- The bed of a tube cutting machine has two parallel box beams. This part ties their front ends together, covers the beams' ends, and holds the guide bar of a rolling scrap bin.
- Datum: the beams' end faces (x = 0, forward positive), the middle between the beams (y) and their underside (z).
- Beams: each 150 wide, 300 high, wall 10, centred at y ±270. Their rear ends are closed.
- Guide bar: 20 wide, 678 long, centred on y. It hangs under this part with its top at z = 0, from x 9 to 29.
- Room: a slag chute comes down in front, 24 mm ahead of the beams.
- Load: knocks from a bin that is pushed in by hand.
- The whole bed goes through a stress-relief furnace.
- Quantity: 120 a year.

One flat plate can tie the beams, cap them and carry the guide. It is laser cut from 20 mm S235, 678 x 300 mm, and welded in. Nothing that needs accuracy bears on it, so it is not machined.

The thickness comes from the guide bar, whose rear face lies 9 mm ahead of the beams. A 20 mm plate gives it 11 mm of seat, while a 10 mm plate would give 1 mm. The front face still stays 4 mm behind the chute.

At 678 mm the plate backs the guide over its whole length. It also ends 6 mm short of each beam's outer face, which leaves a ledge for the weld.

Two 20 mm holes, 40 mm above the lower edge and in line with the beams' centres, vent the tubes. Without them, air would be trapped in closed beams in the furnace.

CAD program (build123d, mm):

```python
"""Front end plate. Here x = 0 is the middle of its thickness, 10 mm ahead of the beams' end faces."""

import itertools
from build123d import *

BEAM_H = 300
BEAM_Y = 270
END_PLATE_T, END_PLATE_W = 20, 678
X = Vector(1, 0, 0)
Y = Vector(0, 1, 0)
CUT = Mode.SUBTRACT
HERE = [Location()]


def both(size):
    """The two ends of a size that lies about zero."""
    return (-size / 2, size / 2)


def spots(way, *axes):
    """Places on a grid of x, y and z values, each with its own z along the way."""
    values = [v if isinstance(v, (list, tuple)) else [v] for v in axes]
    return [Location(Plane(p, x_dir=Y if abs(way.X) else X, z_dir=way)) for p in itertools.product(*values)]


def raised(places, height):
    return [place * Pos(0, 0, height) for place in places]


def plate(length, width, thickness):
    Box(length, width, thickness, align=(Align.CENTER, Align.CENTER, Align.MIN))


def rod(d, start, end, places=HERE, mode=Mode.ADD):
    with Locations(*raised(places, (start + end) / 2)):
        Cylinder(d / 2, abs(end - start), mode=mode)


def bore(d, start, end, places=HERE):
    rod(d, start, end, places, CUT)


with BuildPart() as end:
    plate(END_PLATE_T, END_PLATE_W, BEAM_H)
    bore(END_PLATE_T, *both(END_PLATE_T), spots(X, 0, both(2 * BEAM_Y), 40))  # vent the beams in the furnace

result = end.part
```
